A slipping gear protects a toy's drive when a child pushes it. This piece takes torque from a notched nylon wheel and passes it to the axle's gear. Heights start at the lower of two fixed bosses on its pin.

- Steel pin: 1.5 mm, fixed. Upper boss at 9.9.
- Axle gear: nylon, 26 teeth, module 0.5, shift −0.3, from 0.4 to 5.2, centres 9.0 apart, to turn at 10/26 of this piece's speed.
- Notched wheel: 16 notches, crests at radius 5.0, bottoms at 5.4, from 6.0 to 8.4; above them a 0.9 mm web with a 3.9 mm bore, which this piece must carry.
- Case wall at radius 3.7 up to 4.3.
- 490 rpm, 9 mN m; must slip either way at about 40 mN m, again and again. Greased.
- Needed: 100,000 a year.

Slip needs a spring, and a separate one costs a piece and an assembly step. Acetal is springy enough to mould it in. Above the ten teeth a hoop, 0.9 thick and 2.4 high, stands on two spokes and is split midway between them. That makes four arms, two of each hand, so it slips alike both ways.

A nose near each arm's end reaches radius 5.25 and must spring in 0.25 mm past a crest. That takes about 2.5 N on a lever of 4 mm: 10 N mm over 0.32 mm³ is 31 MPa, which acetal stands repeatedly. In the notch the arm is slack, so it keeps its force. Behind it is a 0.7 mm gap.

The teeth run from 0.2 to 6.0, which lifts the hoop clear of the axle gear. A 3.8 mm journal on top carries the wheel. The bore is 1.7 mm, free on the pin.

CAD program (FreeCAD, mm):

```python
"""Clutch pinion. A hoop on two spokes, split in two places; each of its four ends carries a nose.
The lower boss, where the brief's heights start, is at z = 3.7 here."""

import math
import FreeCAD as App
import Part
from FreeCAD import Vector

DRAFT = 0.6
GAP, CHAMFER = 0.2, 0.3
PIN_D = 1.5
MODULE = 0.5
PINION = 10
SHIFT = 0.3
BACKLASH = 0.08
ROOT_FILLET = 0.15
END_PLAY = 0.2
CLUTCH_TOP, CLUTCH_WEB, CLUTCH_WIDE, CLUTCH_FOOT, CLUTCH_JOURNAL = 13, 0.9, 2.4, 3.9, 3.8
CLUTCH_R, NOTCHES, NOTCH, CLUTCH_PLAY, CLUTCH_ARM, CLUTCH_SPOKE, CLUTCH_SPLIT = 5, 16, 0.4, 0.15, 0.9, 1.8, 0.6
JOURNAL_TOP = CLUTCH_TOP + 2 * END_PLAY
RUN = 0.2


def pin(at, d, z0, z1, draft=DRAFT):
    """A round boss or core pin of diameter d at z0, which narrows toward z1 (widens, if the draft is negative)."""
    place, way, long = Vector(*at, z0), Vector(0, 0, z1 - z0), abs(z1 - z0)
    if not draft:
        return Part.makeCylinder(d / 2, long, place, way)
    return Part.makeCone(d / 2, d / 2 - long * math.tan(math.radians(draft)), long, place, way)


def lead_in(at, d, z, way):
    """The chamfer at the mouth of a bore that starts at z and runs that way."""
    return pin(at, d + 2 * CHAMFER, z, z + way * (CHAMFER + 0.1), 45)


def pointed(at, d, z0, z1, point=0.5):
    """A drafted pin whose end is chamfered."""
    start = z1 - math.copysign(point, z1 - z0)
    r = d / 2 - abs(start - z0) * math.tan(math.radians(DRAFT))
    end = Part.makeCone(r, r - 0.8 * point, point, Vector(*at, start), Vector(0, 0, z1 - z0))
    return pin(at, d, z0, start).fuse(end)


def teeth(count):
    """Involute teeth of 20 degrees with rounded roots; pinions are shifted out and topped, and the first tooth points along x."""
    addendum, pressure = 0.9, math.radians(20)
    pitch = MODULE * count / 2
    base, tip, root = pitch * math.cos(pressure), pitch + MODULE * (addendum + SHIFT), pitch + MODULE * (SHIFT - 1.25)
    involute = lambda a: math.tan(a) - a
    half = lambda r: (MODULE * (math.pi / 2 + 2 * SHIFT * math.tan(pressure)) - BACKLASH / 2) / (2 * pitch) + involute(pressure) - involute(math.acos(min(base / r, 1)))
    at = lambda r, a: Vector(r * math.cos(a), r * math.sin(a), 0)
    radii = [base + (tip - base) * (k / 4) ** 1.5 for k in range(5)]
    # the root fillet spans this angle on the root circle, and meets the radial flank at this radius
    span = math.asin(ROOT_FILLET / (root + ROOT_FILLET))
    flank = (root + ROOT_FILLET) * math.cos(span)
    edges = []
    for k in range(count):
        middle, step = k * math.tau / count, math.tau / count
        for way in (-1, 1):
            side = middle + way * half(root)
            centre = at(root + ROOT_FILLET, side + way * span)
            low, high = at(root, side + way * span), at(flank, side)
            bend = centre + ((low + high) * 0.5 - centre).normalize() * ROOT_FILLET
            curve = Part.BSplineCurve()
            curve.interpolate([at(r, middle + way * half(r)) for r in radii])
            run = [
                Part.Arc(low, bend, high).toShape(),
                Part.LineSegment(high, at(base, side)).toShape(),
                curve.toShape(),
            ]
            if way < 0:
                edges += run
                edges.append(Part.Arc(at(tip, middle - half(tip)), at(tip, middle), at(tip, middle + half(tip))).toShape())
            else:
                edges += run[::-1]
        edges.append(Part.Arc(at(root, middle + half(root) + span), at(root, middle + step / 2), at(root, middle + step - half(root) - span)).toShape())
    return Part.Face(Part.Wire(edges))


def toothed(count, z0, z1):
    return teeth(count).translated(Vector(0, 0, z0)).extrude(Vector(0, 0, z1 - z0))


def gear_bore(d, z0, z1):
    return [pin((0, 0), d, z0, z1, 0), lead_in((0, 0), d, z0, 1)]


def notch_corners(r, z):
    """The zigzag of the clutch: crests at that radius, and a notch between each two."""
    corners = []
    for k in range(2 * NOTCHES):
        reach, a = r + NOTCH * (k % 2), math.pi * k / NOTCHES
        corners.append(Vector(reach * math.cos(a), reach * math.sin(a), z))
    return corners


def block(x, y, z0, height):
    """A box of that size, centred on the z axis."""
    return Part.makeBox(x, y, height, Vector(-x / 2, -y / 2, z0))


CLUTCH_SEAT = CLUTCH_TOP - CLUTCH_WEB

outer, foot = CLUTCH_R - CLUTCH_PLAY, CLUTCH_SEAT - CLUTCH_WIDE
corners = notch_corners(outer, foot)
centre = Vector(0, 0, foot)

noses = []
for k in (-2, 0, NOTCHES - 2, NOTCHES):
    outline = Part.makePolygon([centre, corners[k], corners[k + 1], corners[k + 2], centre])
    noses.append(Part.Face(outline).extrude(Vector(0, 0, CLUTCH_WIDE)))

hoop = Part.makeCylinder(outer, CLUTCH_WIDE, centre).multiFuse(noses)
hoop = hoop.cut(Part.makeCylinder(outer - CLUTCH_ARM, CLUTCH_WIDE, centre))
hoop = hoop.cut(block(4 * outer, CLUTCH_SPLIT, foot, CLUTCH_WIDE))

spokes = block(CLUTCH_SPOKE, 2 * outer - CLUTCH_ARM, foot, CLUTCH_WIDE)
hub = Part.makeCylinder(outer - CLUTCH_ARM - 0.7, CLUTCH_WIDE, centre)
clutch = hub.multiFuse([spokes, hoop]).removeSplitter()

gear = clutch.multiFuse([
    toothed(PINION, CLUTCH_FOOT, foot),
    pointed((0, 0), CLUTCH_JOURNAL, CLUTCH_SEAT, JOURNAL_TOP, GAP),
]).removeSplitter()
for tool in gear_bore(PIN_D + RUN, CLUTCH_FOOT, JOURNAL_TOP):
    gear = gear.cut(tool)

result = gear.removeSplitter()
Part.show(result)
```
